One half of a manipulator's wrist housing, split at x = 0. Origin: where elevation (x) and twist cross; z points up the arm.

- Boom: starts at z = 52, centred on y = −5, 76 mm bore across its lands. One pad reaches in to 35.5 mm radius at −150°. One M4 screw at 150°, z = 62.
- Gears, x = −17.5 to −23.8: 43.5 mm across, at (y, z) = (0, 0) and (−5, 40.2). The second turns on this part through a 15 mm bore sintered bronze bush, 6 mm long, loaded with about 2 kN.
- Rope drum: 59 mm across, to x = −17.5, at (−5, 70.9), on an 8 mm pin. Its pinion, 24 mm across, runs on to x = −23.8 and meshes with the second gear.
- Elevation pivot: 16 mm bush, 5 mm long.
- The 20 mm shank swings from 26° behind hanging to 114° forward, and must stop there.
- Other half: M4 screw at (24, 38).
- Load hook: M6 at the second gear's axis, 600 N.
- Radiation; 120 a year.

Splitting the wrist lets gears and drum drop in from the joint face, and every pocket can be milled from there. At 120 a year a casting pattern is not worth having; I mill the shell from 6061 aluminium.

The half is 30 mm deep up to z = 52; the spigot above reaches 37.9 mm from the joint face and sets the thickness of the blank. The gear pocket is 24 mm deep, leaving a 6 mm outer wall that thins to 2.1 mm round the pocket's lower edge, and clears the teeth by 0.75 mm. The drum's pocket is wider but only 17.8 mm deep.

A 12 mm boss left standing in the gear pocket carries the second gear on a pressed-on sleeve of hardened steel, 15 mm outside and 6.2 mm long. The gear's bush pressure is 2,000 / (15 × 6) = 22 MPa. On a plain 15 mm boss the bronze bush would turn on bare 6061, which is too soft for a journal and would score and wear loose. Under the sleeve the aluminium only bears a still load, of 2,000 / (12 × 6.2) = 27 MPa. The sleeve ends flush with the boss, 0.3 mm clear of the rope drum. Wall and boss together give the hook's M6 thread about 12 mm of length.

The elevation bush sits in a bore with a 1.4 mm lip behind it. The ends of the shank's slot are the elevation stops, so no separate stop is needed. Above z = 52 a half-round spigot, 28 mm long, enters the boom, with a flat to pass the inner pad.

CAD program (FreeCAD, mm):

```python
"""Left wrist shell."""

import FreeCAD as App
import Part
from FreeCAD import Vector
import math

ELEVATION = (-26, 114)  # from hanging: 116 below to 24 above the level
SLIP, NIP = 0.1, 0.02  # how far outside the face a hole's cutter starts; off a bore that grips a bush
PITCH = {3: 0.5, 4: 0.7, 5: 0.8, 6: 1, 8: 1.25, 10: 1.5, 12: 1.75, 16: 2}
CLEAR = {3: 3.4, 4: 4.5, 5: 5.5, 6: 6.6, 8: 9, 10: 11, 12: 13.5}
BOOM_D = 85
BOOM_LAND = 76
FLUTE_ANGLE = -150
FLUTE_R = 40
TRACK_T = (BOOM_D - BOOM_LAND) / 2
WRIST_DROP, WRIST_OFFSET, WRIST_R, WRIST_X, WRIST_FLARE = 52, 5, 35, 30, (70, 5)
WRIST_GEAR_Z = (12, 17.5)
SPUR_MODULE = 1.5
WHEEL_TEETH = 27
PINION_TEETH = 14
WRIST_WALL = 24
IDLER_SLEEVE = (12, 15, 6.2)  # hardened steel, pressed on the boss: the bush's journal
WRIST_DRUM_R = 28
WRIST_SPIGOT = 28
YOKE_BUSH = (8, 16, 5)
WRIST_SCREW_AT = (24, 38)
SHANK_D = 20
X = Vector(1, 0, 0)
Z = Vector(0, 0, 1)


def polar(r, angle):
    """A point in the YZ plane, with the angle from +y towards +z."""
    return Vector(0, r * math.cos(math.radians(angle)), r * math.sin(math.radians(angle)))


def face(*curves):
    return Part.Face(Part.Wire([curve.toShape() for curve in curves]))


def hole(at, out, d, depth):
    """A cutter for a flat-bottomed hole in a face at a point, with out pointing out of the metal."""
    return Part.makeCylinder(d / 2, depth + SLIP, at + out * SLIP, out * -1)


def tapped(at, out, size, depth):
    """A cutter for a blind thread, drilled three pitches deeper."""
    r, z = (size - PITCH[size]) / 2, -depth - 3 * PITCH[size]
    points = [(0, SLIP), (size / 2, SLIP), (size / 2, -depth), (r, -depth), (r, z), (0, z - 0.6 * r), (0, SLIP)]
    profile = Part.Face(Part.makePolygon([Vector(x, 0, y) for x, y in points]))
    cutter = profile.revolve(Vector(0, 0, 0), Z, 360)
    cutter.Placement = App.Placement(at, App.Rotation(Z, out))
    return cutter


IDLER_AT = Vector(0, -WRIST_OFFSET, ((SPUR_MODULE * WHEEL_TEETH) ** 2 - WRIST_OFFSET ** 2) ** 0.5)
DRUM_AT = IDLER_AT + Z * (SPUR_MODULE * (WHEEL_TEETH + PINION_TEETH) / 2)

room, pocket = SPUR_MODULE * (WHEEL_TEETH + 2) / 2 + 0.75, WRIST_GEAR_Z[1] + 0.3
low, high = ELEVATION
lean = math.degrees(math.atan(WRIST_OFFSET / WRIST_DROP))

# Half a ball that flares into a cone, leaning towards the boom's axis
flare = math.degrees(math.asin(WRIST_FLARE[1] / WRIST_FLARE[0]))
bottom = polar(WRIST_R, -90)
tangent = polar(WRIST_R, -flare)
rim = Vector(0, 0, WRIST_FLARE[0]) + polar(WRIST_R + WRIST_FLARE[1], -flare)
centre = Vector(0, 0, rim.z)
profile = face(
    Part.Arc(bottom, polar(WRIST_R, -45), tangent),
    Part.LineSegment(tangent, rim),
    Part.LineSegment(rim, centre),
    Part.LineSegment(centre, bottom),
)
body = profile.revolve(Vector(0, 0, 0), Z, 180)
body.rotate(Vector(0, 0, 0), X, lean)
body = body.common(Part.makeBox(WRIST_X + 10, 120, 60 + WRIST_DROP, Vector(-WRIST_X, -60, -60)))

# Spigot
spigot = Part.makeCylinder(BOOM_LAND / 2 - 0.15, WRIST_SPIGOT, Vector(0, 0, 0), Z, 180)
spigot.rotate(Vector(0, 0, 0), Z, 90)
flat = Part.makeBox(TRACK_T, BOOM_LAND, WRIST_SPIGOT + 2, Vector(FLUTE_R - TRACK_T - 0.15, -BOOM_LAND / 2, -1))
flat.rotate(Vector(0, 0, 0), Z, FLUTE_ANGLE)  # lets the spigot pass the boom's inner pad
spigot = spigot.cut(flat)
spigot.translate(Vector(0, -WRIST_OFFSET, WRIST_DROP))
body = body.fuse(spigot).removeSplitter()

# Room for the gears, from the wheel up past the idler and out of the top
bend = math.degrees(math.asin(WRIST_OFFSET / (SPUR_MODULE * WHEEL_TEETH)))
wheel_left, wheel_right = polar(room, 180 + bend), polar(room, bend)
corner = IDLER_AT + polar(room / math.cos(math.radians(bend / 2)), bend / 2)
top_right = Vector(0, -WRIST_OFFSET + room, 100)
top_left = Vector(0, -WRIST_OFFSET - room, 100)
idler_left, idler_low = IDLER_AT + polar(room, 180), IDLER_AT + polar(room, 180 + bend)
gear_room = face(
    Part.Arc(wheel_left, polar(room, 270 + bend), wheel_right),
    Part.LineSegment(wheel_right, corner),
    Part.LineSegment(corner, top_right),
    Part.LineSegment(top_right, top_left),
    Part.LineSegment(top_left, idler_left),
    Part.Arc(idler_left, IDLER_AT + polar(room, 180 + bend / 2), idler_low),
    Part.LineSegment(idler_low, wheel_left),
).extrude(X * -WRIST_WALL)
# the boss, left over size to grip the sleeve
boss = Part.makeCylinder((IDLER_SLEEVE[0] + NIP) / 2, WRIST_WALL - pocket, IDLER_AT - X * WRIST_WALL, X)
body = body.cut(gear_room.cut(boss))

# Drum pocket
drum_r = WRIST_DRUM_R + 2.3
drum_left, drum_right = DRUM_AT + polar(drum_r, 180), DRUM_AT + polar(drum_r, 0)
top_left, top_right = Vector(0, drum_left.y, 100), Vector(0, drum_right.y, 100)
drum_room = face(
    Part.Arc(drum_left, DRUM_AT + polar(drum_r, 270), drum_right),
    Part.LineSegment(drum_right, top_right),
    Part.LineSegment(top_right, top_left),
    Part.LineSegment(top_left, drum_left),
).extrude(X * -pocket)
body = body.cut(drum_room)

# Sweep of the shank
a, b = polar(SHANK_D / 2, low - 180), polar(SHANK_D / 2, high)
sweep = Part.makePolygon([a, a + polar(60, low - 90), Vector(0, 70, -70), b + polar(60, high - 90), b, a])
body = body.cut(Part.Face(sweep).extrude(X * -(SHANK_D / 2 + 0.5)))
body = body.removeSplitter()

# The boom's inner pad, at -150 degrees, takes no screw
screw_out = Vector(math.cos(math.radians(150)), math.sin(math.radians(150)), 0)
screw_at = Vector(0, -WRIST_OFFSET, WRIST_DROP + 10) + screw_out * (BOOM_D / 2 - 4.5)

for cutter in (
    hole(Vector(-WRIST_WALL, 0, 0), X, YOKE_BUSH[1] - NIP, YOKE_BUSH[2] - 0.4),
    hole(Vector(-WRIST_X, 0, 0), X * -1, 12, 3),
    hole(DRUM_AT - X * WRIST_WALL, X, 8.05, 6.2),
    tapped(screw_at, screw_out, 4, 6.5),
    hole(Vector(-WRIST_X, *WRIST_SCREW_AT), X * -1, 8, 12),
    hole(Vector(12 - WRIST_X, *WRIST_SCREW_AT), X * -1, CLEAR[4], WRIST_X - 12),
    tapped(IDLER_AT - X * WRIST_X, X * -1, 6, 14),
):
    body = body.cut(cutter)

result = body.removeSplitter()
Part.show(result)
```
